Two of these go into each toy, 400,000 a year, one at each end of a row of three LR44 cells. One shape should serve both ends.

Datum: the cells' axis. The cells are 11.6 across and lie in a plastic trough 12 wide, open on one side. At each end the trough has a pair of grooves, 0.5 wide and 12.9 apart at their floors. They begin 2.7 below the axis and run up to the open side. In the trough's floor, under the plate, is a slot of 0.6 × 2.8 that leads to the wires; the floor's outer side is 7.2 below the axis. The trough's end walls lean back slightly with draft. They stand 0.12 behind the plate at the axis, and across their middle 5 mm they end at most 3.8 above it, where they stand 0.21 behind the plate. Over them fits the battery door, whose side walls come to within 0.7 of the plate's back.

At one end the plate touches the plus face. At the other it carries a soldered coil spring, 5 across outside and 4.2 inside, which presses with about 3 N. The last cell is pushed in from the open side against the plate and mustn't catch. The plate must stay put when cells are changed, and a thin wire is soldered to it.

A conductor that solders well and costs little at 400,000 a year: DC01 steel strip, 0.3 thick, stamped and bent in one die and then nickel plated against corrosion.

Two wings, 12.6 across, slide down the grooves and carry the 3 N of the spring. Below them the plate narrows to 7, to clear the trough's round floor.

A pip 0.4 high is embossed on the cells' axis. At the plus end it is the contact point. At the other end its base, 4 across, centres the spring's 4.2 bore, so the same plate fits both places.

The upper edge is bent back by 30°, starting 3.9 above the axis. The last cell slides down this lead-in instead of catching on an edge. Its straight part is only 0.6 long, for the door's sake: it reaches 0.34 behind the plate's back, or about 0.57 once the spring leans the plate against the end wall, and clears the door's wall by 0.13. A straight part of 1.3 would reach 0.69, or about 0.94 under the spring, and foul that wall by 0.24.

A tag 2.4 wide passes through the slot. It stays straight until the plate is fitted; then it is bent over by 60° and locks the plate in. A 1 mm hole near its end takes the wire for soldering.

The model, in FreeCAD:

```python
"""Contact plate, drawn as fitted, with its tag bent.

x runs toward the trough's open side, y across the trough and z from the plate's back toward the cells.
The cells' axis is at x = CELL_Y, y = 0.
"""

import math
import FreeCAD as App
import Part
from FreeCAD import Vector


def whole(half):
    """A symmetric outline from its half at a >= 0."""
    return [*half, *((-a, b) for a, b in half[::-1] if a)]


CELL_Y = 15.3
CONTACT_T = 0.3
CONTACT_BEND_R = 0.3
CONTACT_W, CONTACT_FOOT_Y, WING_W, WING_Y = 7, 10.7, 12.6, (12.6, 17.2)
PIP_D, PIP_H = 3.2, 0.4  # it touches the first cell, or centres the spring
RAMP_W, RAMP_Y, RAMP_L, RAMP_ANGLE = 5, 19.2, 0.6, 30  # the lead-in for the last cell, short enough to clear the door's wall
TAG_W = 2.4
TAG_Y = 8.3
TAG_L = 3
TAG_ANGLE = 60
TAG_HOLE_D = 1


def kept(shape, *planes):
    """What lies in front of all these planes."""
    for plane in planes:
        front = Part.makeBox(400, 400, 200, Vector(-200, -200, 0))
        shape = shape.common(front.transformed(plane.toMatrix()))
    return shape


CONTACT_CORNER, TAG_HOLE_IN = 0.3, 1.2
RAMP_HINGE, TAG_HINGE = Vector(RAMP_Y, 0, -CONTACT_BEND_R), Vector(TAG_Y, 0, CONTACT_T + CONTACT_BEND_R)


def contact_outline(tag_y, ramp_y):
    """The flat plate between these ends."""
    half = [(TAG_W / 2, tag_y), (TAG_W / 2, CONTACT_FOOT_Y), (CONTACT_W / 2, CONTACT_FOOT_Y), (CONTACT_W / 2, WING_Y[0]), (WING_W / 2, WING_Y[0]), (WING_W / 2, WING_Y[1]), (RAMP_W / 2, WING_Y[1]), (RAMP_W / 2, ramp_y)]
    return [Vector(y, z, 0) for z, y in whole(half)]


def tag_tip(angle):
    """Where the tag's straight part ends, if this much of its bend is made."""
    return TAG_Y - TAG_L - math.radians(TAG_ANGLE - angle) * (CONTACT_BEND_R + CONTACT_T / 2)


tag_angle = TAG_ANGLE

# a plate with a pip, two wings, a lead-in and a solder tag, which is straight until the plate is fitted
tag_y = tag_tip(tag_angle)
outline = contact_outline(tag_y, RAMP_Y + RAMP_L)
flat = Part.Face(Part.makePolygon(outline + outline[:1])).extrude(Vector(0, 0, CONTACT_T))
flat = flat.makeFillet(CONTACT_CORNER, [e for e in flat.Edges if e.BoundBox.ZLength > CONTACT_T / 2])
flat = flat.cut(Part.makeCylinder(TAG_HOLE_D / 2, CONTACT_T + 2, Vector(tag_y + TAG_HOLE_IN, 0, -1)))
flat = flat.fuse(Part.makeCone(PIP_D / 2 + PIP_H, PIP_D / 2, PIP_H, Vector(CELL_Y, 0, CONTACT_T)))
flat = flat.cut(Part.makeCone(PIP_D / 2 + PIP_H, PIP_D / 2, PIP_H, Vector(CELL_Y, 0, 0)))
flat = flat.removeSplitter()

contact = flat
for hinge, way, width, angle in ((RAMP_HINGE, 1, RAMP_W, RAMP_ANGLE), (TAG_HINGE, -1, TAG_W, tag_angle)):
    if angle:
        root = App.Placement(Vector(hinge.x, 0, CONTACT_T / 2), App.Rotation(Vector(0, 0, 1), Vector(way, 0, 0)))
        flange = kept(flat, root)
        side = way * width / 2
        section = Part.Face(Part.makePolygon([
            Vector(hinge.x, -side, 0),
            Vector(hinge.x, side, 0),
            Vector(hinge.x, side, CONTACT_T),
            Vector(hinge.x, -side, CONTACT_T),
            Vector(hinge.x, -side, 0),
        ]))
        bend = section.revolve(hinge, Vector(0, 1, 0), angle)
        contact = contact.cut(flange).multiFuse([bend, flange.rotated(hinge, Vector(0, 1, 0), angle)]).removeSplitter()

result = contact
Part.show(result)
```
